This part raises a pallet shuttle by pushing a front wheel's axle down 22 mm in half a turn. Depths run inward from the hull's side face.

- It turns in a needle bearing, 90 x 110 x 25 without an inner ring, at 8 to 33. The bearing's seat spans 0 to 34, with a 2 mm thrust washer on each face (inner one 118 outside) and 0.05 play a side.
- The 30 mm axle runs 11 off your axis in a spherical bearing, 62 x 20, centred at 20.5. Inboard of that sits a seal, 47 x 7. The axle bows by 1 degree.
- A 98 mm cap closes the outer face, with a 62 spigot and three M6 screws at radius 32: one opposite the offset, the others 55 degrees to each side.
- An 08B chain at 49 drives it: 25 teeth, one in line with the offset.

Load is 5.7 kN and 63 N m. The pallet's weight arrives after 9 mm of rise. 600 a year.

Needles run directly on the journal, so its surface must be hard and round. I turn the part from 16MnCr5, mill the teeth and threads, and case-harden it with the threads masked. Hardening warps it, so I then grind the journal to 90 h6, the bearing's bore to 62 H7, and the outer face and the collar's running face to 38.1 ± 0.02 apart, which keeps the end play. Cutting the 25 teeth on the same body saves a joint that would carry 63 N m.

The bearing's bore, 62 wide and 11 off centre, leaves only 3 mm of wall on one side. That side points up at the start. By the time the deck has risen 9 and meets the pallet, it has turned by 80 degrees, so the pallet's weight bears on thicker metal. The three threads sit in the thick side.

Both bearings are centred at the same depth, so the wheel's load doesn't tip the journal. A 118 collar, 2.5 thick, runs against the inner washer, and the outer face stands 2.05 proud to leave the end play. Behind the seal's pocket a 42 passage leaves 6 all round for the axle to bow.

The model, in CadQuery:

```python
"""Front eccentric. z = 0 is the hull's side face and z points outward, so depths are negative; the axle is offset toward +x."""

import math
import cadquery as cq

HULL_X = 446  # half width
AXLE_D = 30
NEEDLE = (90, 110, 25)
B22206 = (30, 62, 20)
PITCH, ROLLER_08B, TOOTH_W = 12.7, 8.51, 7.2  # ISO 606 chain 08B-1
LARGE_N = 25
THROW = 11
SEAT_L = 34
AXLE_SEAL = (AXLE_D, 47, 7)
SEAL_RELIEF = (55, 1.5)
COLLAR_D, COLLAR_T, NECK_D, PASSAGE_D = 118, 2.5, 84, 42  # eccentric
THRUST_T = 2
END_PLAY = 0.05
ECC_END = THRUST_T + END_PLAY  # the eccentric's outer face, from the hull's
ECC_THREAD = 12.5
ECC_BOLTS = [(-32 * math.cos(math.radians(a)), 32 * math.sin(math.radians(a))) for a in (-55, 0, 55)]
CHAIN_X = {-1: 397, 1: 378}  # planes of the front and the rear lift chains
TOOTH_TURN = {-1: 180 / LARGE_N, 1: 0}
THREAD_PITCH = {3: 0.5, 4: 0.7, 5: 0.8, 6: 1, 8: 1.25, 10: 1.5}
TAP_DRILL = {3: 2.5, 4: 3.3, 5: 4.2, 6: 5, 8: 6.8}


def turned(profile):
    """A round body about z from (radius, z) points."""
    return cq.Workplane("XZ").polyline(profile).close().revolve(360, (0, 0, 0), (0, 1, 0))


def blind_thread(d, depth):
    """What drill and tap take out under z = 0."""
    core, drilled = TAP_DRILL[d] / 2, depth + 3 * THREAD_PITCH[d]
    return turned([(0, 0), (d / 2, 0), (d / 2, -depth), (core, -depth), (core, -drilled), (0, -drilled - 0.6 * core)])


def pitch_radius(n):
    return PITCH / 2 / math.sin(math.pi / n)


def tip_radius(n):
    return round(pitch_radius(n) + 2.5)


def tooth_gap(n):
    """One flank of the gap that points along +x: seat's floor, seat's end, a point on the flank, and where it leaves the tips."""
    seat, flank, span = 0.51 * ROLLER_08B, 0.12 * ROLLER_08B * (n + 2), math.radians(60 - 45 / n)
    inward, centre = cq.Vector(-math.cos(span), math.sin(span), 0), cq.Vector(pitch_radius(n), 0, 0)
    pivot, r = centre + inward * (seat + flank), tip_radius(n) + 0.3
    angle = math.atan2(pivot.y, pivot.x) - math.acos((pivot.Length ** 2 + r ** 2 - flank ** 2) / (2 * pivot.Length * r))
    tip = cq.Vector(r * math.cos(angle), r * math.sin(angle), 0)
    end = centre + inward * seat
    return centre - cq.Vector(seat, 0, 0), end, pivot + ((end + tip) * 0.5 - pivot).normalized() * flank, tip


def tooth_gaps(n, z, turn):
    """What the chain's rollers take out of a sprocket's blank about the plane z."""
    floor, end, flank, tip = [(p.x, p.y) for p in tooth_gap(n)]
    low = lambda p: (p[0], -p[1])
    gap = (
        cq.Workplane("XY")
        .moveTo(*tip)
        .threePointArc(flank, end)
        .threePointArc(floor, low(end))
        .threePointArc(low(flank), low(tip))
        .lineTo(tip[0] + 2, -tip[1])
        .lineTo(tip[0] + 2, tip[1])
        .close()
        .extrude(TOOTH_W / 2, both=True)
        .val()
    )
    return (
        cq.Workplane("XY", origin=(0, 0, z))
        .polarArray(0, turn, 360, n)
        .eachpoint(lambda loc: gap.moved(loc))
    )


def tooth_profile(n, z):
    """The rim of a sprocket's blank about the chain's plane z, from its upper face down."""
    r, half = tip_radius(n), TOOTH_W / 2
    return [(r - 4, z + half), (r, z + half - 1), (r, z - half + 1), (r - 4, z - half)]


NEEDLE_AT = 1 - SEAT_L
COLLAR_AT = -SEAT_L - ECC_END
JOURNAL = [(NEEDLE[0] / 2 - 0.6, ECC_END), (NEEDLE[0] / 2, ECC_END - 1.2), (NEEDLE[0] / 2, COLLAR_AT + 1.3), (NEEDLE[0] / 2 - 0.3, COLLAR_AT + 1.3), (NEEDLE[0] / 2 - 0.3, COLLAR_AT)]
COLLAR = [(COLLAR_D / 2, COLLAR_AT), (COLLAR_D / 2, COLLAR_AT - COLLAR_T)]
BEARING_AT = NEEDLE_AT + (NEEDLE[2] - B22206[2]) / 2  # the wheel's load passes straight through both bearings
BORE_DEPTH = ECC_END - BEARING_AT
SEAL_DEPTH = SEAL_RELIEF[1] + AXLE_SEAL[2]


def seal_pocket(seal):
    """What a seal's seat takes out under z = 0, behind a relief for the bearing's rollers."""
    wide, relief, r = SEAL_RELIEF[0] / 2, -SEAL_RELIEF[1], seal[1] / 2
    return turned([(0, 0), (wide, 0), (wide, relief), (r + 0.5, relief), (r, relief - 0.5), (r, -SEAL_DEPTH), (0, -SEAL_DEPTH)])


end = -1

z = CHAIN_X[end] - HULL_X
body = turned([(0, ECC_END), *JOURNAL, *COLLAR, (NECK_D / 2, COLLAR_AT - COLLAR_T), (NECK_D / 2, z + TOOTH_W / 2), *tooth_profile(LARGE_N, z), (0, z - TOOTH_W / 2)])
body = body.cut(tooth_gaps(LARGE_N, z, TOOTH_TURN[end]))
body = (
    body.faces(">Z")
    .workplane(origin=(THROW, 0, ECC_END))
    .cboreHole(PASSAGE_D, B22206[1], BORE_DEPTH)
)
body = body.faces(">Z").edges(cq.selectors.RadiusNthSelector(0)).chamfer(0.6)
body = body.cut(seal_pocket(AXLE_SEAL).translate((THROW, 0, BEARING_AT)))

thread = blind_thread(6, ECC_THREAD).val()
body = body.cut(
    cq.Workplane("XY", origin=(0, 0, ECC_END))
    .pushPoints(ECC_BOLTS)
    .eachpoint(lambda loc: thread.moved(loc))
)

result = body
```
